Filled helium vessels travel and wait in store with their couplings uncovered unless something protects them. Design that cover. Zero is the coupling's flat end face, outward positive.

- Thread on the coupling: 1-20 UNEF male, starting 0.8 mm behind the face.
- Spout: 17.5 mm across, reaching to 5 mm. A valve sits flush in it and must not be touched.
- Face: bare metal from 22 to 23.8 mm in diameter. Inside that lies a rubber gasket, 2 mm thick and 20.2 mm across, standing 0.4 mm proud. It must keep dirt out without being crushed.
- The cover must survive knocks, stay on under vibration and come off by hand.
- It need not hold gas pressure.
- 6,000 a year.

A knock on the spout could open the valve, so the cover is steel, turned from free-cutting bar and zinc plated.

It screws down until its shoulder meets the bare metal ring. Inside 22 mm the shoulder is relieved by 0.2 mm, so the gasket is squeezed from 2 to 1.8 mm, or 10%. That keeps dirt out, and the rubber's friction resists loosening.

A pocket 18 mm across and 5.5 mm deep clears the spout by 0.25 mm at the side and 0.5 mm at the valve. The crown over it is 2 mm thick.

The skirt reaches 8.5 mm back. It has 6 mm of thread and, next to the shoulder, a 2.5 mm relief where the threading tool runs out. The cap lets go after about six turns. Its 29.5 mm outside is finely knurled for the fingers, and the crown's edge is rounded by 2.5 mm.

CAD program (FreeCAD, mm):

```python
"""Dust cap. Origin on the shoulder that bears on the body's face; thread 1-20 UNEF."""

import FreeCAD as App
import Part
from FreeCAD import Vector

INCH = 25.4
NOSE_D = INCH
EDGE = 0.3
SPOUT_D = 17.5
STROKE = 5
RECESS_D = 22
DUST_D, DUST_L, DUST_EDGE_R = 29.5, 16, 2.5
KNURL_TEETH, KNURL_DEPTH, KNURL_R = 64, 0.15, 1.5
DUST_DEPTH, DUST_RELIEF_D, DUST_RELIEF_W = 8.5, 25.8, 2.5
EASE_D, EASE_DEPTH = RECESS_D - 0.6, 0.2  # the cap seats on metal with the gasket squeezed 10%
POCKET_D, POCKET_DEPTH = SPOUT_D + 0.5, STROKE + 0.5

Z_AXIS = Vector(0, 0, 1)


def half_section(*corners):
    """Face to revolve about z, from corners given as (diameter, z)."""
    points = [Vector(d / 2, 0, z) for d, z in corners]
    return Part.Face(Part.makePolygon(points + points[:1]))


cap = Part.makeCylinder(DUST_D / 2, DUST_L, Vector(0, 0, -DUST_DEPTH))
top_edges = [e for e in cap.Edges if e.CenterOfMass.z > DUST_L - DUST_DEPTH - 0.01]
cap = cap.makeFillet(DUST_EDGE_R, top_edges)

cavity = half_section((0, POCKET_DEPTH), (POCKET_D, POCKET_DEPTH), (POCKET_D, EASE_DEPTH), (EASE_D, EASE_DEPTH), (RECESS_D, 0),
                      (DUST_RELIEF_D, 0), (DUST_RELIEF_D, -DUST_RELIEF_W), (NOSE_D, -DUST_RELIEF_W),
                      (NOSE_D, -DUST_DEPTH), (0, -DUST_DEPTH)).revolve(Vector(0, 0, 0), Z_AXIS, 360)
cap = cap.cut(cavity)
rim_edges = [e for e in cap.Edges if e.CenterOfMass.z < -DUST_DEPTH + 0.01]
cap = cap.makeChamfer(EDGE, rim_edges)

groove = Part.makeCylinder(KNURL_R, DUST_L, Vector((DUST_D - KNURL_DEPTH) / 2 + KNURL_R, 0, -DUST_DEPTH))
for i in range(KNURL_TEETH):
    cap = cap.cut(groove.rotated(Vector(0, 0, 0), Z_AXIS, i * 360 / KNURL_TEETH))

result = cap
Part.show(result)
```
